Each sliding joint of a hand-raised aluminium mast on a salt-sprayed rescue craft needs one part that carries three fittings square to the outer tube's corner, all at one height; 4 are needed a year. Take that corner as datum, on tubes 40 or 50 mm square with the inner tube's faces 5 mm further in: a knob with an M12 × 1.75 stud, 25 mm long, pushes along the diagonal with 1,500 N on a 10 mm round pad whose back stands 5.4 mm outside the corner. On one face, 20 mm from the corner, an M10 set screw 8 mm long backs a spring 13 mm long as fitted and a 6 mm thick pad that rubs on the inner tube; on the other face, also 20 mm along, an M10 × 1 index plunger has a pin that reaches 18 mm past its seat and must enter the inner tube by 3 mm.

Three fittings on one corner call for a single piece, so that their positions depend on one weld only. It is an L-shaped outline, laser-cut from 20 mm 5052, which welds well to the tube.

The fittings set the reaches. The plunger's leg is 18 − 5 − 3 = 10 mm thick. The set screw's boss stands 13 + 6 + 8 − 5 = 22 mm out, which leaves the screw flush. The knob's boss is 22 mm wide and its face lies 24 mm from the corner, so the knob still has 6.4 mm to travel when tight.

The stud then engages 18.6 mm of thread: 1,500 / (π × 10.4 × 18.6 × 0.5) = 5 MPa, low for aluminium. The last 3 mm of that hole stay at 10.4 mm and pass the pad.

The 20 mm thickness leaves 4 mm beside the M12 thread. All holes are drilled and tapped after welding, because the heat would pull them out of line.

The part in CadQuery (millimetres):

```python
"""Clamp plate."""

import math
import cadquery as cq

CLAMP_T, CLAMP_LEG, CLAMP_WALL, CLAMP_BOSS_W, CLAMP_REACH = 20, 30, 10, 22, 24
CLAMP_THREAD = 12
CLAMP_HOLE = 10.4
CLAMP_TAPPED = 21
SIDE_HOLE = 20  # from the corner to the drag pad and to the lock pin
DRAG_REACH = 22
DRAG_TAPPED = 12
DRAG_THREAD, DRAG_PITCH = 10, 1.5
DRAG_HOLE = DRAG_THREAD - DRAG_PITCH
LOCK_THREAD = 10


def clamp_axes(corner, z):
    """Planes on the corner and on the two faces beside it, looking outward: knob, drag pad, lock pin."""
    return (
        cq.Workplane(cq.Plane((corner, corner, z), xDir=(0, 0, 1), normal=(1, 1, 0))),
        cq.Workplane(cq.Plane((corner, corner - SIDE_HOLE, z), xDir=(0, 1, 0), normal=(1, 0, 0))),
        cq.Workplane(cq.Plane((corner - SIDE_HOLE, corner, z), xDir=(1, 0, 0), normal=(0, 1, 0))),
    )


def clamp_outline():
    """Clockwise: the lock's leg, the knob's boss on the diagonal, the drag's boss."""
    root, (near, far) = CLAMP_WALL - CLAMP_BOSS_W / math.sqrt(2), ((CLAMP_REACH + side * CLAMP_BOSS_W / 2) / math.sqrt(2) for side in (-1, 1))
    drag = CLAMP_LEG - 2 * SIDE_HOLE
    return [(-CLAMP_LEG, CLAMP_WALL), (root, CLAMP_WALL), (near, far), (far, near), (CLAMP_WALL, root), (CLAMP_WALL, drag), (DRAG_REACH, drag), (DRAG_REACH, -CLAMP_LEG), (0, -CLAMP_LEG), (0, 0), (-CLAMP_LEG, 0)]


knob, drag, lock = clamp_axes(0, CLAMP_T / 2)
plate = (
    cq.Workplane("XY")
    .polyline(clamp_outline())
    .close()
    .extrude(CLAMP_T)
    .copyWorkplane(knob.workplane(offset=CLAMP_REACH))
    .cboreHole(CLAMP_HOLE, CLAMP_THREAD, CLAMP_TAPPED, CLAMP_REACH + CLAMP_HOLE)
    .copyWorkplane(drag.workplane(offset=DRAG_REACH))
    .cboreHole(DRAG_HOLE, DRAG_THREAD, DRAG_TAPPED, DRAG_REACH + DRAG_HOLE)
    .copyWorkplane(lock.workplane(offset=CLAMP_WALL))
    .hole(LOCK_THREAD, CLAMP_WALL)
)

result = plate
```
